Under a robot's base, this plate closes a 194 mm opening and takes heat from a motor's electronics through an aluminium bar that stands on it, 38.1 x 6.35 mm, with two M3 threads 24 mm apart, centred 26.5 mm in front of the axis. The base's underside lies 4 mm above the machine plate and is a 252 mm circle with a 104 mm wide box reaching 172 mm to the rear; four feet, 40 mm wide, fill the radii from 100 to 123.5 mm on the diagonals, and M3 threads lie at (0, -118), (±118, 0), (±48, 103) and (±40, 160), with y to the rear. It works indoors with splashes, and 200 are needed a year.

Only 4 mm are free below the base, and nothing may touch the machine plate, or the feet would not bear. A 3.04 mm sheet leaves 0.96 mm. All nine screws are countersunk from below for the same reason.

The sheet is 5052 aluminium because it has to spread the bar's heat. It covers the underside between the feet, so it also passes heat to the casting along its edge.

The outline is a 251 mm disc joined to a 103 mm wide tongue under the rear box, 0.5 mm inside the base's edge except at the rear, where the tongue ends flush. Notches 42 mm wide, starting 99 mm from the axis, clear the feet by 1 mm. The plate is flat, so laser cutting gives the outline and the holes, and countersinking finishes it.

The model, in build123d:

```python
"""Floor plate."""

from collections import namedtuple
from build123d import *

FOOT_R = 126
FOOT_H = 4
FOOT_W = 40
BOX_HALF = 52
BOX_BACK = 172
BRIDGE_AT = 26.5
BAR_SCREWS = 24
METRIC = {2: (0.4, 2.4, 3.8, 2), 2.5: (0.45, 2.9, 4.5, 2.5), 3: (0.5, 3.4, 5.5, 3), 4: (0.7, 4.5, 7, 4), 5: (0.8, 5.5, 8.5, 5), 6: (1, 6.6, 10, 6), 8: (1.25, 9, 13, 8),
          10: (1.5, 11, 16, 10)}
SUNK_HEAD = 2.24  # ISO 10642, times the thread
Drilled = namedtuple("Drilled", "at d depth through tap thread ream counter sink pitch", defaults=(False, 0, 0, False, None, 0, 0))


def circle_of(count, circle, z, start=0, flip=False):
    """Places evenly round Z; flipped ones look along -Z."""
    return [Rot(0, 0, start + 360 * i / count) * Pos(circle / 2, 0, z) * Rot(180 * flip, 0, 0) for i in range(count)]


def clear(places, m, depth, **more):
    return [Drilled(at, METRIC[m][1], depth, True, **more) for at in places]


def cutter(h):
    """The room that a hole takes, with the drill's point where it is blind."""
    r = (h.tap or h.d) / 2
    if h.counter:
        side = [(h.counter[0] / 2, 0), (h.counter[0] / 2, -h.counter[1]), (r, -h.counter[1])]
    else:
        side = [(h.sink / 2, 0), (r, r - h.sink / 2)] if h.sink else [(r, 0)]
    if h.through:
        side += [(r, -h.depth), (0, -h.depth)]
    elif h.tap or h.ream:
        full, core, deep = (h.thread, h.d / 2, h.depth) if h.tap else (h.depth, r - 0.1, h.depth + 1)
        side += [(r, -full), (core, -full), (core, -deep), (0, -deep - 0.6 * core)]
    else:
        side += [(r, -h.depth), (0, -h.depth - 0.6 * r)]
    return spun((0, 0), *side).moved(h.at)


def take(*solids):
    add(list(solids), mode=Mode.SUBTRACT)


def drill(holes):
    take(*map(cutter, holes))


def spun(*runs):
    """A solid of revolution about Z. A run is a point (r, z), or a list of points that a smooth curve passes through."""
    runs = [[Vector(r, 0, z) for r, z in (run if isinstance(run, list) else [run])] for run in runs]
    edges = []
    for run, after in zip(runs, runs[1:] + runs[:1]):
        edges += [Edge.make_spline(run)] if len(run) > 1 else []
        edges += [Edge.make_line(run[-1], after[0])] if (run[-1] - after[0]).length > 1e-6 else []
    return Solid.revolve(Face(Wire(edges)), 360, Axis.Z)


def bar_places(z, flip=False):
    return circle_of(2, BAR_SCREWS, z, flip=flip)


PLATE_T = 3.04
FOOT_AT = (45, 135, 225, 315)
FLOOR_SCREWS = [(0, -118), *((x * side, y) for side in (1, -1) for x, y in ((118, 0), (48, 103), (40, 160)))]


def floor_places(z):
    return [Pos(x, y, z) * Rot(180, 0, 0) for x, y in FLOOR_SCREWS]


def floor_screw_places():
    """Into the base, and into the cooling bar."""
    under = FOOT_H - PLATE_T
    return floor_places(under), [Pos(0, -BRIDGE_AT) * at for at in bar_places(under, flip=True)]


def floor_plate_holes():
    return clear(sum(floor_screw_places(), []), 3, PLATE_T, sink=SUNK_HEAD * 3)


def floor_plate_outline():
    with BuildSketch(mode=Mode.PRIVATE) as plan:
        Circle(FOOT_R - 0.5)
        with Locations((0, BOX_BACK / 2)):
            RectangleRounded(2 * BOX_HALF - 1, BOX_BACK, 4)
        with PolarLocations(FOOT_R, 4, FOOT_AT[0]):
            RectangleRounded(2 * (FOOT_R - 99), FOOT_W + 2, 3, mode=Mode.SUBTRACT)
    return plan.face()


plan = floor_plate_outline()
with BuildPart() as plate:
    extrude(plan.moved(Pos(0, 0, FOOT_H - PLATE_T)), PLATE_T, dir=(0, 0, 1))
    drill(floor_plate_holes())

result = plate.part
```
